Requirements for a rubbing pad that stops a climbing carriage from shifting sideways between its two posts:

- It is fixed to the inside of a 5 mm steel side plate, at a single M5 tapped hole.
- The post's flat stainless side is 6 mm from that plate. In normal running the pad should stay just clear of it, by 0.5 to 1 mm.
- The hole is 15 mm from the post's nearer edge, whose corner is rounded to 3 mm.
- A shove on the carriage may press one pad with 300 N while it slides at 136 mm/s.
- No grease; wet grit is usual.
- It must be replaceable with a hand tool.

There are only 6 mm to fill, so the pad is a plain disc 5.2 mm thick, which leaves 0.8 mm of play. Acetal slides dry on stainless steel and does not swell much in water.

The screw has to disappear below the rubbing face. A 10 mm counterbore takes an M5 button head and leaves a 1.7 mm floor under it; the 2.75 mm head then lies 0.75 mm below the surface. The wear allowance is smaller: once 0.2 mm has worn away, the play has grown from 0.8 to its limit of 1 mm and the pad must be changed. The head faces the post, and no key fits into the play between pad and post, so the carriage has to be lifted off the posts first. That takes more than a hand tool: as drawn, the pad misses this need. The screw must come from the outside of the plate instead: drill the plate's hole out to 5.5 mm, leave out the counterbore and tap the pad M5. An M5 x 8 button head screw then reaches 3 mm into the pad and ends 2.2 mm below its face. With the carriage's side cover off, a 3 mm hex key frees the pad, which slides down out of the 6 mm gap.

At 28 mm in diameter the disc stays within the post's edge. A 1.5 mm chamfer round the face rides over grit and post joints instead of scraping. The remaining ring of about 410 mm² carries 300 N at 0.7 MPa. All features share one axis, so it is turned from bar.

CAD program (build123d, mm):

```python
"""Side pad."""

from build123d import *

CLEAR = {4: 4.5, 5: 5.5, 6: 6.6, 8: 9, 10: 11}
PAD_T = 5.2
PAD_FLOOR = 1.7


def stepped(steps, start=0):
    """The half section of a turned shape along z. A step: diameter, length, and the chamfers at its start and end."""
    points, z = [(0, start)], start
    for diameter, length, *ends in steps:
        r, (first, last) = diameter / 2, ends or (0, 0)
        points += [(r - first, z), (r, z + abs(first)), (r, z + length - abs(last)), (r - last, z + length)]
        z += length
    with BuildSketch(Plane.XZ) as section:
        Polygon(*dict.fromkeys((round(r, 4), round(h, 4)) for r, h in [*points, (0, z)]), align=None)
    return section.sketch


with BuildPart() as pad:
    revolve(stepped([(28, PAD_T, 0, 1.5)]))
    revolve(stepped([(CLEAR[5], PAD_FLOOR), (10, PAD_T)]), mode=Mode.SUBTRACT)

result = pad.part
```
